On a wearable walking robot, this piece carries one leg from the edge of the back plate, by an upright 8 mm dowel pin, 45 mm long. Measured from the pin's axis, the back plate's front face lies 6.1 mm behind and its side edge 25.6 mm inboard; four M6 threads in it lie 33.6 and 71.6 mm inboard, 19 mm above and below the middle. The next link has a fork with a 26.1 mm high gap, whose flat floor lies 8 mm from the pin, forward and outboard at 45 degrees, and must not turn on this piece; the leg pushes up with 1,000 N, 102 mm ahead of the pin and 18 mm inboard, and four pieces a year are needed for dry indoor use.

The pin stands outside the back plate's edge, so the load 102 mm ahead of it twists whatever reaches out to it. I make that neck 10.5 mm thick and 26 mm high, to fill the fork's gap with 0.1 mm of play. A twist of 103 N m puts about 140 MPa of shear on it, which asks for 7075-T6.

The foot on the back plate is 55 x 56 mm and as thick as the neck, with four clear holes for the M6 screws. Round the pin the neck becomes a knuckle of 8 mm radius with a flat nose at 45 degrees. The nose lies on the fork's floor and fixes the angle, so one pin is enough. The bore is 0.02 mm under the pin for a press fit.

It is milled from both sides to the middle of the tongue. The inside corners in plan have a 4.2 mm radius for the cutter.

The model, in FreeCAD:

```python
"""Root bracket. Drawn round its pin."""

import math
import FreeCAD as App
import Part
from FreeCAD import Vector

HIP_HALF = 240
CLEAR = {2.5: 2.9, 3: 3.4, 4: 4.5, 5: 5.5, 6: 6.6}
LEAD_IN = 0.5
PIN_GRIP = 0.02
CASE_W = 49
BLEND = 4.2
BACK_X = 108
BASE_W = 320
ROOT_T, ROOT_H, ROOT_IN, ROOT_HOLES, ROOT_STEP, ROOT_TONGUE = 10.5, 56, 105, (114, 152), 19, 26
KNUCKLE_R = 8
NOSE_HALF = 7
HINGE_X = 80
HINGE_L = 31
HINGE_ANGLE = 45
HINGE_PIN = 8
HINGE_Y = HIP_HALF - CASE_W / 2 - KNUCKLE_R
ROOT_PIN = (HINGE_X + HINGE_L * math.cos(math.radians(HINGE_ANGLE)), HINGE_Y - HINGE_L * math.sin(math.radians(HINGE_ANGLE)))
DOWN = Vector(0, 0, -1)
FORWARD = Vector(-1, 0, 0)


def polar(r, angle):
    return r * math.cos(math.radians(angle)), r * math.sin(math.radians(angle))


def tangent(point, r, side):
    """Where a line from the point touches the circle r round the origin."""
    return polar(r, math.degrees(math.atan2(point[1], point[0]) + side * math.acos(r / math.hypot(*point))))


def arc(center, r, start, end):
    """The shorter arc round the center."""
    middle = center + ((start - center) + (end - center)).normalize() * r
    return Part.Arc(start, middle, end).toShape()


def blend(x, side, r=BLEND):
    """Rounds the inside corner between the wall at x and the knuckle.
    Gives the arc's center and its ends on the wall and on the knuckle."""
    cx = x + side * r
    cy = -math.sqrt((KNUCKLE_R + r) ** 2 - cx ** 2)
    center = Vector(cx, cy, 0)
    return center, Vector(x, cy, 0), center * (KNUCKLE_R / (KNUCKLE_R + r))


def hole(points, way, d, depth):
    return [Part.makeCylinder(d / 2, depth, Vector(*p), way) for p in points]


def countersink(points, way, d, top):
    return [Part.makeCone(top / 2, d / 2, (top - d) / 2, Vector(*p), way) for p in points]


def seat(z, way, d, depth):
    """A bore on the axis, with its lead-in."""
    return hole([(0, 0, z)], way, d, depth) + countersink([(0, 0, z)], way, d, d + 2 * LEAD_IN)


def nose(angle, gap=KNUCKLE_R):
    """The end of a knuckle that faces the floor of its fork, at gap from the pin."""
    corner = (gap, NOSE_HALF)
    half = [tangent(corner, KNUCKLE_R, 1), corner]
    turn = App.Rotation(Vector(0, 0, 1), angle)
    return [turn.multVec(Vector(x, y, 0)) for x, y in half + [(x, -y) for x, y in half[::-1]]]


back, inner, outer = BACK_X - ROOT_PIN[0], ROOT_IN - ROOT_PIN[1], BASE_W / 2 - ROOT_PIN[1]
front = back - ROOT_T

plate = Part.makeBox(ROOT_T, outer - inner, ROOT_H, Vector(front, inner, -ROOT_H / 2))

pin = Vector(0, 0, 0)
end = nose(180 - HINGE_ANGLE)
front_center, front_wall, front_knuckle = blend(front, -1)
back_center, back_wall, back_knuckle = blend(back, 1)
front_root, back_root = Vector(front, outer, 0), Vector(back, outer, 0)
plan = Part.Wire([
    Part.makeLine(front_root, front_wall),
    arc(front_center, BLEND, front_wall, front_knuckle),
    arc(pin, KNUCKLE_R, front_knuckle, end[0]),
    Part.makeLine(end[0], end[1]),
    Part.makeLine(end[1], end[2]),
    Part.makeLine(end[2], end[3]),
    arc(pin, KNUCKLE_R, end[3], back_knuckle),
    arc(back_center, BLEND, back_knuckle, back_wall),
    Part.makeLine(back_wall, back_root),
    Part.makeLine(back_root, front_root),
])
tongue = Part.Face(plan).extrude(Vector(0, 0, ROOT_TONGUE)).translated(Vector(0, 0, -ROOT_TONGUE / 2))

bracket = plate.fuse(tongue).removeSplitter()
cuts = seat(ROOT_TONGUE / 2, DOWN, HINGE_PIN - PIN_GRIP, ROOT_TONGUE)
cuts += hole([(back, y - ROOT_PIN[1], z) for y in ROOT_HOLES for z in (-ROOT_STEP, ROOT_STEP)], FORWARD, CLEAR[6], ROOT_T)
for tool in cuts:
    bracket = bracket.cut(tool)

result = bracket.removeSplitter()
Part.show(result)
```
